- **Task:** a rail round the stern of a submersible that keeps quays and ropes off its tail and thrusters.
- **Datum:** middle of the stern cross beam; x aft, y sideways, z up, mm.
- **Fixing:** steel plates at the beam's ends, faces at y = ±1,241, spanning x = -45 to 45 and z = -30 to 50. Welded.
- **Tail to enclose:** reaches x = 895, 400 mm wide, z from -60 to 930.
- **Thruster ducts:** centred at y = ±900, z = -80, 440 mm across, reaching x = 510.
- **Side tanks:** ahead of the rail's ends, centred at y = ±1,260. Their rubber fenders end at x = -103 and span z = -28 to 28.
- **Load:** a person leaning with 500 N on the aft middle.
- **Surroundings:** sea water; stored outdoors.
- **Made each year:** 1.

One continuous tube goes round the stern, so there are no joints aft of the beam to catch a rope. It is S355, 38 mm across with a 3 mm wall, bent cold and painted.

From each end plate the rail runs aft and rises to 200 mm above the beam's middle, which keeps it above the ducts' outflow. It then closes in to pass behind the tail with 41 mm of clearance. Four bends do this, two of about 72° and two of about 19°. All have a 150 mm radius, so one bending die makes them.

A 500 N load puts half on each side: 250 N × 0.91 m = 228 N m at the plate. Divided by 2.68 cm³ that is 85 MPa in bending. Torsion adds to it but leaves a good margin in S355.

The rail's forward ends are open and lie lowest, so it drains without extra holes. They stop short of the tanks' fenders by 3 mm at the top and 13 mm at the bottom, which lets the water out; an end that comes out long is trimmed. Water entering there also compresses the air inside, so the sea can't crush the tube. Paint doesn't reach the inside, so wax is sprayed in through both ends before the tanks go on.

The part in FreeCAD (millimetres):

```python
"""Stern guard. Here x runs forward, and the middle of the stern beam lies at (-1615, 0, 1550)."""

import math

import FreeCAD as App
import Part
from FreeCAD import Vector

HULL_Z = 1550
GUARD_D, GUARD_WALL, GUARD_BEND = 38, 3, 150
TANK_Y = 1260


def guard_path(end):
    """The corners of the guard rail at the bow (1) or the stern (-1), from starboard to port."""
    half = [(1520, TANK_Y, HULL_Z), (1890, TANK_Y, HULL_Z), (2220, 380, HULL_Z)] if end > 0 else [(-1520, TANK_Y, HULL_Z), (-2220, TANK_Y, 1750), (-2570, 260, 1750)]
    return [Vector(x, -y, z) for x, y, z in half] + [Vector(x, y, z) for x, y, z in reversed(half)]


def fillet_polyline(points, radius):
    """A wire through the points, with its inner corners rounded."""
    edges = []
    start = points[0]
    for before, corner, after in zip(points, points[1:], points[2:]):
        u = (corner - before).normalize()
        v = (after - corner).normalize()
        half_turn = u.getAngle(v) / 2
        setback = radius * math.tan(half_turn)
        inward = (v - u).normalize()
        a = corner - u * setback
        b = corner + v * setback
        middle = corner + inward * (radius / math.cos(half_turn) - radius)
        edges.append(Part.LineSegment(start, a).toShape())
        edges.append(Part.Arc(a, middle, b).toShape())
        start = b
    edges.append(Part.LineSegment(start, points[-1]).toShape())
    return Part.Wire(edges)


end = -1

corners = guard_path(end)
path = fillet_polyline(corners, GUARD_BEND)


def rod(radius):
    """A solid round rod along the path."""
    profile = Part.Wire([Part.Circle(corners[0], corners[1] - corners[0], radius).toShape()])
    return path.makePipeShell([profile], True, False)


result = rod(GUARD_D / 2).cut(rod(GUARD_D / 2 - GUARD_WALL))
Part.show(result)
```
